The neck of our table robot hinges on one M4 bolt, so that it can be tipped back for service. The bolt passes two fixed lugs whose inner faces are 54 mm apart. Between them stand two neck struts, each 14 mm thick, with round eyes 32 mm across. Three equal spacers on the bolt must keep the struts evenly placed.

The neck's weight rests on a lid below it, so the spacers see only the bolt's pull; allow 500 N. The place is cool and dry, away from any motor. A 4 mm cable curves past the middle spacer, its centre about 13 mm from the bolt's axis, and must not rub. We need 90 a year.

Lugs and struts leave 54 − 2 × 14 = 26 mm, or 8.67 mm for each of the three spacers. That length would leave no play at all, and prints vary by a tenth or so, so the last spacer might not go in. With all five pieces a tenth over size and the lugs a tenth too close, 6 × 0.1 = 0.6 mm would be missing. So each spacer is 0.2 mm shorter, 8.47 mm; the 0.6 mm of play in all still keeps the struts even, within 0.4 mm of their places. The bore is 4.4 mm, an easy fit on the M4 bolt.

The cable limits the outside. At 16 mm the ring clears it by about 3 mm, stays well inside the struts' eyes and still has a broad seat. After the 0.5 mm chamfers each end face has about 154 mm², so 500 N presses with 3.3 MPa. PLA carries that in a cool place, and its stiffness suits a distance piece.

A turned metal ring would work too, but nothing here needs its strength. The spacer prints standing on end, without supports. The chamfers keep a spread first layer from holding it off its neighbour.

The model, in CadQuery:

```python
"""Neck spacer."""

import cadquery as cq

GAP = 0.4  # play of a screw in its hole, on the diameter
LEAD_IN = 0.5
SCREWS = {
    "Shell screw": ("TAPPING", 2.9, 13, 5.5, 2.4), "Fan screw": ("TAPPING", 2.9, 19, 5.5, 2.4),
    "Cover screw": ("TAPPING", 2.2, 9.5, 4.2, 1.8), "Panel screw": ("TAPPING", 2.2, 9.5, 4.2, 1.8), "Board screw": ("TAPPING", 2.2, 6.5, 4.2, 1.8),
    "Cord screw": ("TAPPING", 2.2, 6.5, 4.2, 1.8), "Horn screw": ("ISO7380", 3, 8, 5.7, 1.65),
    "Centre screw": ("ISO7045", 2, 5, 4, 1.6), "Case screw": ("ISO7045", 2, 8, 4, 1.6), "Socket screw": ("ISO4762", 3, 22, 5.5, 3),
    "Clamp screw": ("ISO4762", 4, 25, 7, 4), "Bridge screw": ("ISO4762", 4, 35, 7, 4),
    "Neck bolt": ("ISO4762", 4, 75, 7, 4), "Foot screw": ("TAPPING", 2.9, 9.5, 5.5, 2.4), "Drum screw": ("ISO7380", 3, 10, 5.7, 1.65)}
HORN_HOLE = 3.1  # for other screws; the neck bolt does not use it
BRIDGE_W = 84
LUG_T = 15
STRUT_T = 14
SPACER_D = 16
SPACER_PLAY = 0.2  # off each spacer's share of the room, so that prints a tenth over size still go in
SPACER_L = (BRIDGE_W - 2 * LUG_T - 2 * STRUT_T) / 3 - SPACER_PLAY


def clearance(kind):
    return HORN_HOLE if kind in ("Horn screw", "Drum screw") else SCREWS[kind][1] + GAP


def pilot(kind):
    standard, d = SCREWS[kind][:2]
    return round(0.78 * d, 1) if standard == "TAPPING" else clearance(kind)


spacer = (
    cq.Workplane("XY")
    .cylinder(SPACER_L, SPACER_D / 2)
    .faces(">Z").workplane()
    .hole(pilot("Neck bolt"))
    .edges("%CIRCLE").chamfer(LEAD_IN)
)

result = spacer
```
